Oil from a robot's counterbalance cylinder has to reach three gas accumulators, a gauge, a charging valve and a burst disc. This piece connects them all and carries the accumulators.

Requirements:
- It stands on one flat of the cylinder's head, a hexagon 85 mm across flats, over an 8 mm oil hole. Four M8 threads surround the hole on a 30 x 31 mm rectangle. An O-ring of 13 x 3 mm seals the joint.
- Accumulators: 126 mm across, 3.6 kg each, M18 x 1.5 with a face seal. Their shoulders begin 19 mm above the port and round off at 46 mm radius into a 124 mm body; only the seam at mid-height measures 126 mm. All three stay in one plane, close to the cylinder.
- Gauge, valve and disc have M10 x 1 threads. Gauge and valve face the operator; the disc faces away.
- Pressure up to 350 bar.
- 400 a year.

Three 126 mm bottles side by side would need a long, heavy block, so they stand in a fan. Their axes meet at one point 38 mm above the joint, 62° apart, which leaves between 2 and 3 mm between the bottles; at 55° they would touch. The outline has one flat for each bottle, and 8 mm holes drilled square to these flats meet in the middle, so no cross-drilling has to be plugged.

The block is 96 mm high and 64 mm deep. Gauge and valve share one side, with the burst disc opposite, each reached by a 4 mm hole.

At 350 bar the oil lifts the block by 35 MPa x 284 mm² = 10 kN over the 19 mm seal recess, which four long M8 screws hold easily. Their heads are sunk 9 mm into the top, so the middle bottle goes in after them.

C45 bar mills cleanly and holds the port threads.

The part in CadQuery (millimetres):

```python
"""Manifold."""

import math
import cadquery as cq

PITCH = {8: 1.25}
CLEAR = {8: 9}
COUNTERBORE = {8: 14}
POINT = 140


def polar(r, angle):
    return r * math.cos(math.radians(angle)), r * math.sin(math.radians(angle))


def spin(profile, face):
    """Revolves (radius, height) points about the plane's normal."""
    tool = cq.Workplane("XZ").polyline(profile).close().revolve(360, (0, 0, 0), (0, 1, 0))
    return tool.val().moved(cq.Location(face))


def tip(r):
    """The height of a drill's point."""
    return r / math.tan(math.radians(POINT / 2))


def drilled(face, d, depth, through=False):
    r = d / 2
    return spin([(0, 0), (r, 0), (r, -depth), (0, -depth - (0 if through else tip(r)))], face)


def tapped(face, d, depth, pitch):
    r, core = d / 2, round(d - pitch + 0.01, 1) / 2
    deep = depth + math.ceil(2.5 * pitch)
    return spin([(0, 0), (r, 0), (r, -depth), (core, -depth), (core, -deep), (0, -deep - tip(core))], face)


FAN_ANGLE, FAN_Z, FAN_SIDE, BLOCK_H, BLOCK_W = 62, 38, 48, 96, 64
BLOCK = [(-30, 0), (30, 0), (50, 46), (23.5, BLOCK_H), (-23.5, BLOCK_H), (-50, 46)]

# planes whose normals point out of the metal
FAN_PORTS = [
    cq.Plane((polar(r, a)[1], 0, FAN_Z + polar(r, a)[0]), (0, 1, 0), (polar(1, a)[1], 0, polar(1, a)[0]))
    for r, a in ((FAN_SIDE, -FAN_ANGLE), (BLOCK_H - FAN_Z, 0), (FAN_SIDE, FAN_ANGLE))
]
SMALL_PORTS = [
    cq.Plane((0, -BLOCK_W / 2, 74), (1, 0, 0), (0, -1, 0)),    # gauge
    cq.Plane((-28, -BLOCK_W / 2, 53), (1, 0, 0), (0, -1, 0)),  # valve
    cq.Plane((0, BLOCK_W / 2, 60), (1, 0, 0), (0, 1, 0)),      # burst
]

block = (
    cq.Workplane("XZ")
    .polyline(BLOCK).close()
    .extrude(BLOCK_W / 2, both=True)
    # block screws
    .faces(">Z").workplane(origin=(0, 0, BLOCK_H))
    .rect(30, 31, forConstruction=True).vertices()
    .cboreHole(CLEAR[8], COUNTERBORE[8], 9)
    # seal recess
    .faces("<Z").workplane(origin=(0, 0, 0))
    .circle(19 / 2).cutBlind(-2.3)
)

oil_ways = [drilled(FAN_PORTS[1], 8, BLOCK_H, through=True)]
oil_ways += [drilled(p, 8, FAN_SIDE - 1) for p in FAN_PORTS[::2]]
accumulator_ports = [tapped(p, 18, 14, 1.5) for p in FAN_PORTS]
gauge_ways = [drilled(p, 4, BLOCK_W / 2) for p in SMALL_PORTS]
gauge_ports = [tapped(p, 10, 10, 1) for p in SMALL_PORTS]

result = cq.Workplane(obj=block.val().cut(*oil_ways, *accumulator_ports, *gauge_ways, *gauge_ports))
```
